Two identical carriers, one at each end of the rollers, turn the rotor of a hose pump on a spraying drone. About the drive shaft, which is 10 mm in diameter with a flat 4 mm from its centre, three pressed-in 6 mm pins stand evenly spaced at 24.9 mm; the rollers on them reach out to 36.9 mm, where they squeeze the hose, and there are 4.2 mm between each roller's end and the housing. Between the rollers the hose is round, 17 mm across, and reaches in to 24 mm; it lies midway along the rollers, which are 25.6 mm long. The pump turns at up to 600 rpm with a peak of 5 N m, half through each carrier, in a place that pesticide reaches if the hose splits. At two pumps a drone we'll use 32,000 a year.

The shaft's flat is the hard spot. It is 6 mm wide, and torque bears on one half of it, about 2 mm from the middle: 2.5 N m / 2 mm = 1,250 N. On 3 mm of plate that is an average of 139 MPa, too much for glass-filled nylon over many starts. So the carrier is a flat blank of stainless 304, which also survives a split hose.

With 3 mm of metal there is 1.2 mm left of the 4.2 mm for running clearance at both faces.

The outline is a triangle whose corners are rounded at 8 mm about the pins. Each pin has 5 mm of metal round it, and the corners reach 32.9 mm, 4 mm short of the hose where a roller squeezes it. Elsewhere the round hose lies (25.6 - 17) / 2 = 4.3 mm in from the rollers' ends, so it clears both carriers.

The D-shaped hole is 10.1 mm with its flat at 4.05 mm, so the carrier slides on by hand. The pin holes are reamed to 6 mm after blanking, because they grip the pins and set how evenly the rollers squeeze.

CAD program (CadQuery, mm):

```python
"""Roller carrier."""

import math
import cadquery as cq

ROLLER_ORBIT = 24.9
ROLLER_PIN = 6
CARRIER_T = 3


def polar(radius, degrees, about=(0, 0)):
    return about[0] + radius * math.cos(math.radians(degrees)), about[1] + radius * math.sin(math.radians(degrees))


ROLLERS = [polar(ROLLER_ORBIT, 30 + 120 * k) for k in range(3)]


def d_shaft(d, flat, start, end):
    """A round shaft or hole with one flat, so far from its axis."""
    half = math.sqrt((d / 2) ** 2 - flat**2)
    return (
        cq.Workplane("XY", origin=(0, 0, start))
        .moveTo(flat, -half)
        .lineTo(flat, half)
        .threePointArc((-d / 2, 0), (flat, -half))
        .close()
        .extrude(end - start)
    )


CARRIER = [polar(ROLLER_ORBIT + 16, 30 + 120 * k) for k in range(3)]
CARRIER_BORE, CARRIER_FLAT = 10.1, 4.05

carrier = (
    cq.Workplane("XY")
    .polyline(CARRIER)
    .close()
    .extrude(CARRIER_T)
    .edges("|Z")
    .fillet(8)
    .cut(d_shaft(CARRIER_BORE, CARRIER_FLAT, 0, CARRIER_T))
    .faces(">Z")
    .workplane(origin=(0, 0, CARRIER_T))
    .pushPoints(ROLLERS)
    .hole(ROLLER_PIN)
)

result = carrier
```
